- Drives a robot's upper arm: it takes a servo's torque at the shoulder's lift axis and passes it to the arm below.
- Datum: the lift axis; x across the arm, z up along it.
- Servo horn: 30 mm in diameter, four M3 threads on a 22 mm circle, on the plate's inner side.
- Arm: a flat printed face from z = -55 down, in the horn's plane, with room for four 3.5 mm tapping screws and for whatever else the torque needs, within x ±20 and 12 mm deep.
- The shoulder's hub turns 0.6 mm inside that plane.
- A cap is held from outside by two M4 screws at x = 0, z -46 and -74.
- Room under the cap: 23 mm round the axis, and 23 mm to each side down to z = -90.
- Torque: 16.2 N m at stall, both ways, without play.
- 100 a year.

Torque goes from a metal horn into printed nylon, and play there would show at the fingertips. Tapping screws in 4 mm holes cannot locate the arm, so two 5 mm dowels do it, 28 mm apart at z = -72.5. At stall each bears at most 16,200 / 28 = 580 N. On 5 mm of plate that is 23 MPa. The nylon is the weaker side. The dowels are 16 mm long, so 11 mm of each stands in it, and it bears 580 / (5 x 11) = 10.5 MPa on average. Even twice that at its face is within its yield of about 45 MPa.

Their holes are reamed to 4.97 mm through plate and arm while these are screwed together. The two then stay a pair, which is acceptable at 100 a year.

The plate is 5 mm 6061-T6, laser-cut flat. That thickness gives the cap's M4 screws a thread in the plate itself. The outline is a 20 mm radius round the axis, widening to 44 mm at z = -89, so it stays inside the cap. Four 3.4 mm holes take the horn's screws, and an 8 mm hole clears its centre.

Those four holes leave play too, so friction has to carry the torque from the horn. M3 screws of class 8.8, tightened to 1.2 N m, clamp with about 2,000 N each. At a friction of 0.15 they hold 4 x 2,000 x 0.15 x 11 mm = 13 N m, which is too little. Class 12.9 at 2 N m gives about 3,300 N each and 22 N m, so the horn's screws must be of that class, on clean, dry faces.

The model, in build123d:

```python
"""Horn plate."""

import math
from typing import NamedTuple
from build123d import *

YOKE_DOWELS = [(-14, -72.5), (14, -72.5)]
YOKE_DOWEL_HOLE = 4.97
YOKE_Y, YOKE_T = 33, 5
EGG_RING_Z = -60
LID_PEGS = (14, -14)


class Servo(NamedTuple):
    """The output points along +z and ends at z = 0; the case lies toward +x."""

    x: tuple
    width: float
    z: tuple
    tab: float
    tab_z: tuple
    holes: list
    horn: tuple = ()  # diameter, thickness, bolt circle
    shaft: float = 6


LARGE = Servo((-16, 49), 30, (-56, -8), 8, (-23, -19.5), [(x, y) for x in (-20.5, 53.5) for y in (-8.5, 8.5)], (30, 5, 22), 8)


def mount(origin, x, z):
    return Location(Plane(origin, x_dir=x, z_dir=z))


def circle_of(d, count=4, first=45):
    return [(d / 2 * math.cos(a), d / 2 * math.sin(a)) for a in (math.radians(first + k * 360 / count) for k in range(count))]


def both(*spots):
    """Each spot and its mirror image."""
    return [(s * u, v) for u, v in spots for s in (1, -1)]


LIFT_SERVO = mount((0, -YOKE_Y, 0), (-1, 0, 0), (0, -1, 0))
HEADS = {"ISO4762": lambda d: ({2.5: 4.5, 3: 5.5, 4: 7, 5: 8.5, 6: 10}[d], d), "ISO7380": lambda d: (1.9 * d, 0.55 * d), "TAPPING": lambda d: (1.9 * d, 0.83 * d)}
SPRING_WASHERS, WASHER_PLAY = {3: (3.2, 7, 0.6), 4: (4.3, 9, 1)}, 0.6  # DIN 6796: bore, outside, thickness. They keep the preload of short screws, and of those that clamp nylon to metal
CLEARANCE = {2.2: 2.6, 2.5: 2.9, 2.9: 3.4, 3: 3.4, 3.5: 4, 4: 4.5, 5: 5.5, 6: 6.6}


class Screws(NamedTuple):
    """A set of like screws, driven along way; their heads, or the spring washers under them, bear at seat on that axis."""

    standard: str
    d: float
    length: float
    way: str
    seat: float
    spots: list
    washer: bool = False

    @property
    def name(self):
        return {"ISO4762": "Cap screw M", "ISO7380": "Button screw M", "TAPPING": "Tapping screw "}[self.standard] + f"{self.d:g}x{self.length:g}"

    def along(self, depth):
        return self.seat + (depth if self.way[0] == "+" else -depth)


def horn_screws(servo, length, grip):
    return Screws("ISO4762", 3, length, "-z", grip, circle_of(servo.horn[2]))


YOKE_SCREWS = Screws("TAPPING", 3.5, 13, "+y", -YOKE_Y - YOKE_T, both((14, -63), (14, -82)))
EGG_SCREWS = Screws("ISO4762", 4, 12, "+y", -YOKE_Y - 12.6, [(0, EGG_RING_Z + z) for z in LID_PEGS])
ADD = Mode.ADD
CUT = Mode.SUBTRACT
AXES = dict(x=Vector(1, 0, 0), y=Vector(0, 1, 0), z=Vector(0, 0, 1))


def across(axis, at):
    """The sketch plane across an axis. Its coordinates are y, z for x; x, z for y; x, y for z."""
    return dict(x=Plane.YZ.offset(at), y=Plane.XZ.offset(-at), z=Plane.XY.offset(at))[axis]


def lever(r, corners, corner_r=0):
    """A round end about the origin, joined by its tangents to the first and the last corner, which run anticlockwise."""
    def touch(p, way):
        a = math.atan2(p[1], p[0]) + way * math.acos(r / math.hypot(*p))
        return r * math.cos(a), r * math.sin(a)

    first, last = touch(corners[0], -1), touch(corners[-1], 1)
    with BuildSketch() as sketch:
        with BuildLine():
            Polyline(first, *corners, last)
            TangentArc(last, first, tangent=Vector(*last) - Vector(*corners[-1]))
        make_face()
        if corner_r:
            fillet([v for v in sketch.vertices() if math.hypot(v.X, v.Y) > r + 1], corner_r)
    return sketch.face()


def prism(face, axis, a, b):
    return Solid.extrude(across(axis, a) * face, AXES[axis] * (b - a))


def slab(face, axis, a, b, mode=ADD):
    add(prism(face, axis, a, b), mode=mode)


def cylinders(d, axis, a, b, spots):
    return [Solid.make_cylinder(d / 2, abs(b - a), Plane(across(axis, min(a, b)).from_local_coords(tuple(p)), z_dir=AXES[axis])) for p in spots]


def rod(d, axis, a, b, spots=((0, 0),), mode=ADD):
    add(cylinders(d, axis, a, b, spots), mode=mode)


def hole(d, axis, a, b, spots=((0, 0),)):
    rod(d, axis, a, b, spots, CUT)


def head_room(screws):
    """The diameter of a counterbore for a screw's head or its washer."""
    return SPRING_WASHERS[screws.d][1] + WASHER_PLAY if screws.washer else round(HEADS[screws.standard](screws.d)[0] + 0.9)


def clear(screws, through, sink=0):
    """Clearance holes, and counterbores that reach sink behind the heads."""
    hole(CLEARANCE[screws.d], screws.way[1], screws.seat, screws.along(through), screws.spots)
    if sink:
        hole(head_room(screws), screws.way[1], screws.seat, screws.along(-sink), screws.spots)


def tapped(screws, start, end):
    hole(screws.d, screws.way[1], screws.along(start), screws.along(end), screws.spots)


def yoke_plate():
    slab(lever(20, [(-22, -89), (22, -89)], 6), "y", -YOKE_Y - YOKE_T, -YOKE_Y)
    clear(YOKE_SCREWS, YOKE_T)
    tapped(EGG_SCREWS, 0, 13)


with BuildPart() as part:
    yoke_plate()
    with Locations(LIFT_SERVO):
        clear(horn_screws(LARGE, 10, YOKE_T), YOKE_T)
        hole(8, "z", 0, YOKE_T)
    hole(YOKE_DOWEL_HOLE, "y", -YOKE_Y - YOKE_T, -YOKE_Y, YOKE_DOWELS)

result = part.part
```
